The plastic cover over a scrubbing head's belts has a 3 mm PC-ABS wall, whose inner face stands 21 mm off the aluminium plate that three M5 screws pull it toward. Each screw is tightened to about 2,000 N, and something around it has to take that force so that the wall doesn't bend in or creep; the belts keep at least 25 mm from the screws' axes. It is damp in there at times, and 4,500 pieces a year are needed.

The clamping force should run straight from the wall to the plate, so I put a plain tube around each screw, 21 mm long. The bore is 5.5 mm, a free fit on M5.

The outside diameter follows from the plastic. At 14 mm the end face has 130 mm², and 2,000 N press on the wall with 15 MPa. At 10 mm it would be 37 MPa, too near the yield of PC-ABS for a load that never goes away. The belts are far off, so the extra width costs nothing. The one screw whose head bears straight on the wall presses it with 42 MPa, so it still needs a washer.

Aluminium matches the plate, so no corrosion couple arises between the two in the damp. The tube is drilled, turned and parted off the bar in one chucking, then tumbled to take the burrs off.

CAD program (build123d, mm):

```python
"""Spacer."""

from build123d import *

ADD = Mode.ADD
TUNNEL_HALF = 302
STRIP_X = {1: 357, -1: 326}
RETAINER_T = 3


def figure(outline, grow=0.0, kind=Kind.ARC):
    """A sketch through the corners (u, v) or (u, v, radius), grown all round."""
    turn = sum(a[0] * b[1] - b[0] * a[1] for a, b in zip(outline, [*outline[1:], outline[0]]))
    with BuildSketch() as sketch:
        Polygon(*[p[:2] for p in outline[:: 1 if turn > 0 else -1]], align=None)
        for u, v, radius in (p for p in outline if len(p) > 2 and p[2] > 0):
            fillet(sketch.vertices().sort_by_distance((u, v, 0))[0], radius)
        if grow:
            offset(amount=grow, kind=kind)
    return sketch.sketch


def turned(profile, mode=ADD, at=Location(), arc=360):
    """Revolves the (radius, z) profile about the z of a place."""
    body = revolve(Plane.XZ * figure(profile), Axis.Z, arc, mode=Mode.PRIVATE)
    add(at * body, mode=mode)


def shaft(profile, bore=0):
    """A turned body from its outer profile."""
    turned([(bore / 2, profile[0][1]), *profile, (bore / 2, profile[-1][1])])


RETAINER_X = TUNNEL_HALF + RETAINER_T


def ring(bore, profile):
    with BuildPart() as part:
        shaft(profile, bore)
    return part.part


SPACER, LONG_SPACER = ((5.5, [(7, STRIP_X[s] - RETAINER_X), (7, 0)]) for s in (-1, 1))

result = ring(*SPACER)
```
